- Tilting axle of a robot's wrist. It is fixed in the wrist block, turns with it between the forearm's plates, and lets a second wheel spin freely on it.
- Datum: middle of the wrist; plus is left.
- Wrist block: 8.00 mm bore from +11.5 to +29.85. The shaft must not work loose in it.
- Free wheel: two bearings of 8 mm bore, −17.85 to −22.85 and −24.85 to −29.85. A gear on that wheel leaves a 12 mm hole from −7 to −15.
- Forearm bearings: 8 mm bore, 31.85 to 36.85 on both sides. Their inner rings are 10.6 mm across, and are clamped from both ends.
- A pinion's teeth come within 13 mm of the axis at the middle.
- Each of two belts pulls across the shaft with up to 300 N, 24 mm either side.
- Fitted from the right. 120 a year.

I turn the shaft from 303 stainless with one collar, 10.5 mm across, from −17.85 to +11.5. Its left face stops against the wrist block, and its right face locates the free wheel's first bearing. The collar touches only that bearing's inner ring, and passes the gear's 12 mm hole with 0.75 mm to spare all round.

Left of the collar the shaft is 8.02 mm, a press fit of 0.02 mm in the block. Its leading end is 8.00 mm, so it enters straight before the press begins.

Overall length is 73.3 mm, 0.2 mm short of the bearing faces at each end. Screws in the M5 threads therefore clamp the rings and not the shaft.

With 300 N at 24 mm and the supports at 34.35 mm, bending reaches 3.1 N m. Beside the tapping hole that makes about 67 MPa.

The model, in CadQuery:

```python
"""Pitch shaft."""

import cadquery as cq

PITCH = {2: 0.4, 2.5: 0.45, 3: 0.5, 4: 0.7, 5: 0.8, 6: 1, 8: 1.25}
PLATE = 6.35
LEAD_IN = 0.3
PRESS = 0.02
FORE_IN = 30.5
FORE_OUT = FORE_IN + PLATE
WRIST_PULLEY_IN = 19.25
WRIST_PULLEY_L = 10.6
PITCH_SHAFT_D = 8
LEG_IN = 11.5


def turned(*points):
    """A round piece about Z, from the (diameter, z) corners of its half section."""
    outline = [(d / 2, z) for d, z in points]
    return cq.Workplane("XZ").polyline(outline).close().revolve(360, (0, 0, 0), (0, 1, 0))


def tapped(d, depth, run_out=3):
    """A blind thread, with the tap drill's point and its hole, so many pitches deeper."""
    core, floor = round(d - PITCH[d] + 0.001, 1 if d > 2.5 else 2), depth + run_out * PITCH[d]
    return turned((0, 0), (d, 0), (d, -depth), (core, -depth), (core, -floor), (0, -floor - 0.3 * core))


WRIST_PULLEY_OUT = WRIST_PULLEY_IN + WRIST_PULLEY_L
GEAR_SEAT = WRIST_PULLEY_OUT - 12
COLLAR_D = 10.5

end = FORE_OUT - 0.2
shaft = turned(
    (0, -end),
    (PITCH_SHAFT_D, -end),
    (PITCH_SHAFT_D, -GEAR_SEAT),
    (COLLAR_D, -GEAR_SEAT),
    (COLLAR_D, LEG_IN),
    (PITCH_SHAFT_D + PRESS, LEG_IN),
    (PITCH_SHAFT_D + PRESS, WRIST_PULLEY_OUT - 2),
    (PITCH_SHAFT_D, WRIST_PULLEY_OUT - 1),
    (PITCH_SHAFT_D, end),
    (0, end),
)

# lead-ins on both ends and on the collar
shaft = shaft.faces("<Z or >Z").edges("%CIRCLE").chamfer(LEAD_IN)
shaft = shaft.edges("%CIRCLE").filter(lambda e: e.radius() > COLLAR_D / 2 - 0.01).chamfer(LEAD_IN)

# a thread in each end
thread = tapped(5, 10).translate((0, 0, end))
result = shaft.cut(thread).cut(thread.mirror("XY"))
```
